The tail of a show robot has an opening, behind which all service fittings sit together. This part holds them. One a year.

Datum: the middle of the mounting panel's back, with z pointing aft.

- The shell inside is an ellipsoid with half axes of 326.9, 239.9 and 187.9 mm. Its centre lies 261 mm ahead of the datum and 16 mm above it; its long axis drops 16° toward the tail.
- The shell's opening is 132 mm wide and, seen from behind, reaches from 38 mm above the datum to 35 mm below it. Its top half lifts off and must come away without any lead attached. A joining clip sits in the tail at the seam. It is fixed to the top half, 50 mm wide and 13 mm thick, and reaches 24 mm above the seam and 28 mm below it.
- Four units with M16 × 1 bushes, 10 mm long, and nuts 19 mm across flats and 3 mm thick. The largest front is 27 mm across.
- A power socket with a front of 21 × 11 mm and two M3 lugs 34 mm apart. Its plug has a finger loop.
- An 8 mm snap-in lamp.
- The fittings are pushed and pulled by hand.

The part has to meet a tilted ellipsoid on every side, and only one is made, so I sinter it from PA12 powder, which takes any shape without a tool.

It is an open well, 132 × 76 mm inside with 15 mm corners and 2.4 mm walls. The rim follows the shell 1.5 mm away, so the top half lifts off without rubbing. Two ribs, 6 mm thick, run down from the well and are glued into the lower half, which therefore carries every lead. Above the seam the pod is cut short to let the tail's clip pass, so the middle of the lower rim stands up to 11 mm from the shell instead of 1.5 mm.

The floor is 4 mm thick: with a 3 mm nut that uses 7 of the bushes' 10 mm. Four 16.4 mm holes lie near the corners, 90 mm apart across and 34 mm in height, so the 27 mm front clears its neighbour. The power socket sits between them, where a finger reaches its loop, with the lamp above. Threaded inserts take the socket's screws.

The part in CadQuery (millimetres):

```python
"""Service pod. A well behind the tail's window. Its two ribs are glued into the belly, so that the top lifts off without a lead"""

import cadquery as cq

WALL = 2.1
ABDOMEN_AT, ABDOMEN_TILT, ABDOMEN_AXES = (357, 0, 326), 16, (329, 242, 190)
POD_AT, POD_WINDOW, POD_FLOOR, POD_WALL, POD_GAP = (618, 0, 310), (132, 76, 15), 4, 2.4, 1.5
POD_RIB, POD_RIB_X, POD_REACH = 6, 45, 311  # over the seam it ends short of the tail's clip, which passes when the top is lifted
POD_UNITS = {"gauge": (-45, 17), "coupling": (-45, -17), "charge": (45, 17), "dump": (45, -17)}
PANEL_HOLE = 16.4
LINK_AT = (0, -8)
LINK_WINDOW = (23, 13)
LINK_SCREWS = [(-17, 0), (17, 0)]
LINK_INSERT = (3, 4, 4)
LAMP_AT, LAMP_D = (0, 24), 8


def shifted(points, by):
    return [(x + by[0], y + by[1]) for x, y in points]


ABDOMEN = cq.Location(ABDOMEN_AT, (0, 1, 0), ABDOMEN_TILT)
POD = cq.Location(cq.Plane(POD_AT, (0, 1, 0), (1, 0, 0)))


def abdomen_room(gap):
    """What lies so far inside the abdomen's wall, in the pod's frame."""
    a, b, c = (axis - WALL - gap for axis in ABDOMEN_AXES)
    ball = cq.Workplane("XY").sphere(1).rotate((0, 0, 0), (0, 0, 1), 200).val()
    room = ball.transformGeometry(cq.Matrix([[a, 0, 0, 0], [0, b, 0, 0], [0, 0, c, 0]]))
    return cq.Workplane(obj=room.moved(POD.inverse * ABDOMEN))


wide, high, corner = POD_WINDOW
well = (
    cq.Workplane("XY")
    .rect(wide + 2 * POD_WALL, high + 2 * POD_WALL)
    .extrude(high)
    .edges("|Z")
    .fillet(corner + POD_WALL)
    .intersect(abdomen_room(POD_GAP))
)
ribs = (
    cq.Workplane("XY")
    .pushPoints([(s * POD_RIB_X, -(high + wide) / 2) for s in (-1, 1)])
    .box(POD_RIB, wide, high, centered=(True, True, False))
    .intersect(abdomen_room(0.05))
)
beyond = cq.Workplane(
    cq.Plane(POD.inverse * ABDOMEN * cq.Location((POD_REACH, 0, -2 * POD_GAP)))
).box(high, 2 * wide, wide, centered=(False, True, False))
pocket = (
    cq.Workplane("XY")
    .workplane(offset=POD_FLOOR)
    .rect(wide, high)
    .extrude(high)
    .edges("|Z")
    .fillet(corner)
)
link = (
    cq.Workplane("XY")
    .center(*LINK_AT)
    .rect(LINK_WINDOW[0] - 1, LINK_WINDOW[1] - 1)
    .extrude(POD_FLOOR)
    .edges("|Z")
    .fillet(0.5)
)
pod = ribs.union(well).cut(beyond).cut(pocket).cut(link)
for d, places in (
    (PANEL_HOLE, list(POD_UNITS.values())),
    (LAMP_D + 0.2, [LAMP_AT]),
    (LINK_INSERT[1], shifted(LINK_SCREWS, LINK_AT)),
):
    pod = pod.cut(cq.Workplane("XY").pushPoints(places).circle(d / 2).extrude(POD_FLOOR))

result = pod
```
